Two gears of module 0.8 turn a robot's camera head, and this part must keep their axes 32 mm apart, within about 0.1 mm. One axis is that of a round aluminium housing, 36 mm across, that hangs from a deck plate; the other is the output of a standard servo, whose case is 40.4 x 20 mm with 1 mm corners and the output 10.1 mm from one end, lying across the line between the axes. The servo's ears stop 6 mm below the deck and have four 4.4 mm holes, 49.5 x 10 mm apart, for M3 screws that come down through the deck's clearance holes. Behind the servo, a wall under the deck stands 44.5 mm from the housing's axis. The gears push apart with up to 57 N and along the servo's case with up to 156 N, it is damp, and the yearly need is 60.

Ear holes of 4.4 mm round M3 screws can't set a gear distance, so I locate on the housing and on the servo's case instead. Both seats are milled in one set-up from 6 mm acetal plate, which also fills the space between ears and deck.

The fork's bore is 36.06 mm and the window is 20.1 mm across the case. Together they allow the distance to shift by 0.08 mm at most. The fork reaches 7 mm past the housing's centre, so it locates in both directions and goes on from below. Its 3.5 mm arms would spread under the gears' push, so they aren't what carries it.

Along the case I leave 0.7 mm at each end. A shift that way changes the distance by less than 0.01 mm, and the room allows 1.6 mm corners for the cutter. The wall between the seats is 3.9 mm thick. The bar behind the servo is only 1.85 mm, which leaves 0.6 mm of air to the wall there. The four screws clamp deck, mount and ears together, and friction carries the gears' push both across and along the case. 57 N and 156 N make 166 N, which at a friction of 0.15 takes 1.1 kN of clamp; tightened to 0.5 N m, the four screws give about 3.3 kN.

The part in CadQuery (millimetres):

```python
"""Servo mount. Its fork sits on the round housing and its window holds the servo's case
z = 0 lies against the deck's underside and +z points down; the origin is on the housing's axis, and the servo lies toward -y."""

import cadquery as cq

M3_CLEAR = 3.4
MODULE = 0.8
PAN_TEETH = 48
SERVO_TEETH = 32
GEAR_CENTRES = MODULE * (PAN_TEETH + SERVO_TEETH) / 2
BASE_D = 36
MOUNT_T, MOUNT_X, MOUNT_WALL, MOUNT_BAR, MOUNT_HORN, MOUNT_R = 6, -39.5, 3.5, 1.9, 7, 1.6  # thickness, end of the plate, walls, bar behind the servo, the fork's reach past the centre, the window's corners
MOUNT_SEAT_PLAY, MOUNT_SERVO_PLAY, MOUNT_END_PLAY, MOUNT_EDGE = 0.06, 0.1, 1.4, 0.4  # play on the housing, and across and along the servo's case; chamfer
PAN_SERVO = dict(long=40.4, wide=20, ears=54.5, ear=2.5, pitch=49.5, across=10, hole=4.4, up=10, down=26.7, axis=10.1, collar=1.6)


def servo_middle(servo):
    return servo["axis"] - servo["long"] / 2


def servo_holes(servo):
    rows = sorted({-servo["across"] / 2, servo["across"] / 2})
    return [(servo_middle(servo) + s * servo["pitch"] / 2, y) for s in (-1, 1) for y in rows]


def mount_holes():
    return [(x, y - GEAR_CENTRES) for x, y in servo_holes(PAN_SERVO)]


side, case = BASE_D / 2 + MOUNT_WALL, PAN_SERVO["wide"] / 2
near, far = case + MOUNT_WALL - GEAR_CENTRES, -GEAR_CENTRES - case - MOUNT_BAR

window = (
    cq.Workplane("XY", origin=(servo_middle(PAN_SERVO), -GEAR_CENTRES, 0))
    .rect(PAN_SERVO["long"] + MOUNT_END_PLAY, PAN_SERVO["wide"] + MOUNT_SERVO_PLAY)
    .extrude(MOUNT_T)
    .edges("|Z")
    .fillet(MOUNT_R)
)
fork_tips = cq.selectors.BoxSelector(
    (-BASE_D / 2, MOUNT_HORN - 0.01, 0), (BASE_D / 2, MOUNT_HORN + 0.01, MOUNT_T)
)

mount = (
    cq.Workplane("XY")
    .polyline([(side, MOUNT_HORN), (-side, MOUNT_HORN), (-side, near), (MOUNT_X, near), (MOUNT_X, far), (side, far)])
    .close()
    .extrude(MOUNT_T)
    .edges("|Z")
    .fillet(2)
    .cut(cq.Workplane("XY").circle((BASE_D + MOUNT_SEAT_PLAY) / 2).extrude(MOUNT_T))
    .edges("|Z")
    .edges(fork_tips)
    .fillet(1)
    .cut(window)
    .faces(">Z")
    .edges()
    .chamfer(MOUNT_EDGE)
    .faces(">Z")
    .workplane(origin=(0, 0, 0))
    .pushPoints(mount_holes())
    .hole(M3_CLEAR)
)

result = mount
```
